- Softens frontal and side knocks on the left half of a racing quadcopter's nose. The craft flies at 0.81 kg.
- It sits on the outer face of a steel side frame, 5.5 mm wide.
- Datum: the axis of an M2 screw through that frame, x rearward, z up.
- The frame's front edge runs through (-5, 30.3), (-12, 20.5), (-11.8, 8) and (-1.8, -3.3), with corners rounded to 13, 15, 8 and 3 mm. Below the screw its edge is at z = -3.3.
- The screw's cap head is 3.8 mm across and 2 mm high. The same screw clamps the frame to a spacer behind it.
- One screw only, yet the bumper must not turn.
- 6,000 a year, outdoors.

With a single screw, the shape itself has to stop rotation. I make a 2.6 mm flange on the frame's outer face, with a lip that reaches 5.5 mm inward round its front and lower edges. The lip follows the frame with 0.1 mm to spare at its inner end, and is about 2 mm thick at the front, where the hits come.

The lip alone stops the bumper well only when a knock drives it back. If something catches its top and pulls it forward and down, only the lower lip would resist, and that ends 1.9 mm behind the screw's axis: 10 N at 20 mm from the axis would put about 105 N on this soft edge, friction under the screw aside. So the flange has a rib on its inner face, behind the frame's front bar, whose rear edge is at x = -9.4: 2 mm thick, 3 mm deep, from z = 12 to 16, with about 0.1 mm to spare. It bears 14 mm above the axis on average, so the same pull puts only about 14 N on it. The flange reaches back to x = -7 there to carry it.

TPU takes repeated blows without cracking. It is injection moulded, parted at the flange's inner face. The lip's outside and the rib have 1 degree of draft and the lip's inside 0.6, and the flange's outer edges are rounded.

The screw also clamps the frame, so I want little soft material under its head: the recess leaves a seat of 1.2 mm. The 2 mm head then stands 0.6 mm proud of the flange and can be scraped in a side hit. A deeper recess would thin the seat further, so I accept that.

The model, in CadQuery:

```python
"""Left bumper. The origin is on the screw's axis, x points rearward and y up (the brief's z); z points outward from the outer face of the cage, the steel side frame."""

import math
import cadquery as cq

M2_CLEAR = 2.2
DRAFT = 1
CAGE_W = 5.5
CAGE_BOW = [(-5, 30.3, 13), (-12, 20.5, 15), (-11.8, 8, 8), (-1.8, -3.3, 3)]
BUMPER = [(2.4, -4.8, 1.6), (5, -2.4, 1.6), (5, 2.8, 1.6), (2.8, 4.8, 1.6), (-1.4, 4.8, 1.6), (-3.6, 3.8, 1.6), (-7, 7.2, 2), (-7, 17, 1.6), (-10, 19.5, 1.6), (-14, 19, 1.6),
          (-14.2, 7.4, 4), (-10.9, 2.9, 1.6), (-8.3, 2.2, 1.2), (-2.5, -4.8, 2.5)]
BUMPER_T, BUMPER_SEAT, BUMPER_WRAP_END = 2.6, 1.2, 2
BUMPER_RIB, BUMPER_RIB_DEPTH = [(-9.3, 12, 0.5), (-7.3, 12, 0.5), (-7.3, 16, 0.5), (-9.3, 16, 0.5)], 3  # behind the cage's front bar, against turning forward and down
BUMPER_WAIST, BUMPER_WAIST_W, BUMPER_WAIST_DEPTH = (-5.2, 3.2), 5, 0.6  # the shallow hollow between the shield and the screw's boss


def outline(corners):
    """The closed wire of straight lines from corner to corner, each corner rounded by its third number."""
    if sum(a[0] * b[1] - a[1] * b[0] for a, b in zip(corners, corners[1:] + corners[:1])) < 0:
        corners = corners[::-1]
    points = [cq.Vector(x, y) for x, y, _ in corners]
    ends = []
    for k, (p, (_, _, radius)) in enumerate(zip(points, corners)):
        back, on = (points[k - 1] - p).normalized(), (points[(k + 1) % len(points)] - p).normalized()
        half = math.acos(back.dot(on)) / 2
        reach = radius / math.tan(half)
        ends.append((p + back * reach, p + (back + on).normalized() * (radius / math.sin(half) - radius), p + on * reach))
    sketch = cq.Workplane("XY").moveTo(ends[-1][2].x, ends[-1][2].y)
    for k, (start, middle, end) in enumerate(ends):
        assert (start - ends[k - 1][2]).dot(points[k] - points[k - 1]) > 0, f"no room for the radius at {corners[k]}"
        sketch = sketch.lineTo(start.x, start.y)
        if corners[k][2]:
            sketch = sketch.threePointArc((middle.x, middle.y), (end.x, end.y))
    return sketch.close()


def grown(corners, margin):
    """The corners of an outline that runs a margin further out."""
    way = math.copysign(1, sum(a[0] * b[1] - a[1] * b[0] for a, b in zip(corners, corners[1:] + corners[:1])))
    points, result = [cq.Vector(x, y) for x, y, _ in corners], []
    for k, (p, (_, _, radius)) in enumerate(zip(points, corners)):
        a, b = (p - points[k - 1]).normalized(), (points[(k + 1) % len(points)] - p).normalized()
        moved = p + cq.Vector(a.y + b.y, -a.x - b.x) * (way * margin / (1 + a.dot(b)))
        result.append((moved.x, moved.y, radius and radius + margin * math.copysign(1, way * a.cross(b).z)))
    return result


def drafted(corners, z, height, angle=DRAFT):
    """A prism that narrows as it leaves the height z, upward or, with a negative height, downward."""
    prism = outline(corners).extrude(abs(height), taper=angle)
    if height < 0:
        prism = prism.mirror("XY")
    return prism.translate((0, 0, z))


def cage_room():
    """What the cage takes out of the bumper's wrap, below the bumper's flange."""
    behind = [(BUMPER_WRAP_END, CAGE_BOW[-1][1], 0), (BUMPER_WRAP_END, -9, 0), (20, -9, 0), (20, 34, 0), (0, 34, 0)]
    return drafted(grown(CAGE_BOW + behind, 0.1), -CAGE_W, CAGE_W, 0.6)


waist = (
    cq.Workplane(cq.Plane(origin=(*BUMPER_WAIST, BUMPER_T), xDir=(1, 1, 0), normal=(0, 0, -1)))
    .rect(20, BUMPER_WAIST_W)
    .extrude(BUMPER_WAIST_DEPTH, taper=50)
)

bumper = (
    drafted(BUMPER, 0, -CAGE_W)
    .cut(cage_room())
    .union(drafted(BUMPER, 0, BUMPER_T))
    .union(drafted(BUMPER_RIB, 0, -BUMPER_RIB_DEPTH))
    .faces(">Z").edges().fillet(1)
    .cut(waist)
    .copyWorkplane(cq.Workplane("XY", origin=(0, 0, BUMPER_T)))
    .pushPoints([(0, 0)])
    .cboreHole(M2_CLEAR, 2 * 2.1, BUMPER_T - BUMPER_SEAT)
)

result = bumper
```
